- Winding of a series choke in the main line of a 220 V stabiliser: eight turns, 125 A continuous, up to 132 A on the output side.
- Core: coated iron-powder ring, 57 outside, 35.5 inside, 25 high, edges rounded at 3.
- Two insulating cheeks hold the wound choke, 41 apart. Their sleeve, 19.5 across, goes through the eye, which must stay open for it.
- Room round the ring's axis: 78 across, as a bracket's foot stands beside it.
- Both ends leave upward at mid-height, parallel and 12 either side of the axis. They finish 57 from it, 15 deep in crimped copper splices for 25 to 35 mm².
- The wire's cover must stand the heat of the winding, and contact with the core and its neighbours.
- Two per unit, 2,400 a year.

125 A through a small ring calls for a thick conductor on tight bends. I use litz: 200 copper strands of 0.4 make 25.1 mm², or 5.3 A/mm² at 132 A. The bends have a radius of 8. A solid wire of that section, 5.7 thick, would stretch by 2.8/8 = 35% on the outside; a strand stretches by 0.2/8 = 2.5%.

With its glass braid the litz is 7.5 thick. Eight passes through the eye lie 9.1 apart, so a hand can lay them side by side in one layer. The eye stays open at 19.5 for the sleeve. Outside, the choke is 73 across and 41 high, which suits the room and the cheeks.

Tape 1 thick covers the ring's faces and edges, and the turns bed in it instead of on the core's coating.

Both tails rise straight, 24 apart. The strands are bare copper, as at 50 Hz they need no enamel. For the splices the braid is cut back by 15 and the ends are crimped without solder: solder creeps under a crimp's pressure, and at 125 A the loosened joint would overheat.

The model, in FreeCAD:

```python
"""Choke winding. Glass-braided copper litz of 25 mm2, turn by turn round the ring. Both tails leave toward +y; their ends are stripped of the braid and crimped bare, without solder."""

import math
import FreeCAD as App
import Part
from FreeCAD import Vector

CHOKE_OD, CHOKE_ID, CHOKE_H, CHOKE_R = 57, 35.5, 25, 3
CHOKE_TURNS, LITZ_D, LITZ_BEND, CHOKE_TAPE_T, CHOKE_TAPE_W = 8, 7.5, 8, 1, 5
WOUND_OD, WOUND_ID, WOUND_H = 73, 19.5, 41
CHOKE_TAIL_X, CHOKE_TAIL_Y = 12, 57


def ring_solid(outside, inside, height, corner, grow=0):
    """Ring about the z axis, grown all round."""
    h = height + 2 * grow
    base = Vector(0, 0, -h / 2)
    body = Part.makeCylinder(outside / 2 + grow, h, base)
    body = body.cut(Part.makeCylinder(inside / 2 - grow, h, base))
    rims = [e for e in body.Edges if isinstance(e.Curve, Part.Circle)]
    return body.makeFillet(corner + grow, rims)


def fillet_polyline(points, radius):
    """Wire through the points, with an arc in each corner. All corners are square."""
    edges = []
    start = points[0]
    for before, corner, after in zip(points, points[1:], points[2:]):
        u = (before - corner).normalize() * radius
        v = (after - corner).normalize() * radius
        middle = corner + (u + v) * (1 - math.sqrt(0.5))
        edges.append(Part.LineSegment(start, corner + u).toShape())
        edges.append(Part.Arc(corner + u, middle, corner + v).toShape())
        start = corner + v
    edges.append(Part.LineSegment(start, points[-1]).toShape())
    return Part.Wire(edges)


ring = (CHOKE_OD, CHOKE_ID, CHOKE_H, CHOKE_R)
outer, inner, rise = (WOUND_OD - LITZ_D) / 2, (WOUND_ID + LITZ_D) / 2, (WOUND_H - LITZ_D) / 2
first = math.asin(CHOKE_TAIL_X / outer)
passes = [(outer, rise), (inner, -rise)] * CHOKE_TURNS + [(outer, rise)]  # down the outside, up through the eye
corners = []
for k, (radius, start) in enumerate(passes):
    angle = first + k * (math.pi - first) / CHOKE_TURNS
    for z in (start, -start):
        corners.append(Vector(-radius * math.sin(angle), radius * math.cos(angle), z))
corners[0].z = corners[-1].z = 0

tape = ring_solid(*ring, CHOKE_TAPE_T).cut(ring_solid(*ring))
gap = CHOKE_H - 2 * CHOKE_TAPE_W
tape = tape.cut(Part.makeCylinder(WOUND_OD / 2, gap, Vector(0, 0, -gap / 2)))

tail_start = Vector(-CHOKE_TAIL_X, CHOKE_TAIL_Y, 0)
tail_end = Vector(CHOKE_TAIL_X, CHOKE_TAIL_Y, 0)
path = fillet_polyline([tail_start] + corners + [tail_end], LITZ_BEND)
profile = Part.Wire([Part.makeCircle(LITZ_D / 2, tail_start, Vector(0, -1, 0))])
litz = path.makePipeShell([profile], True, False)

result = tape.fuse(litz).removeSplitter()
Part.show(result)
```
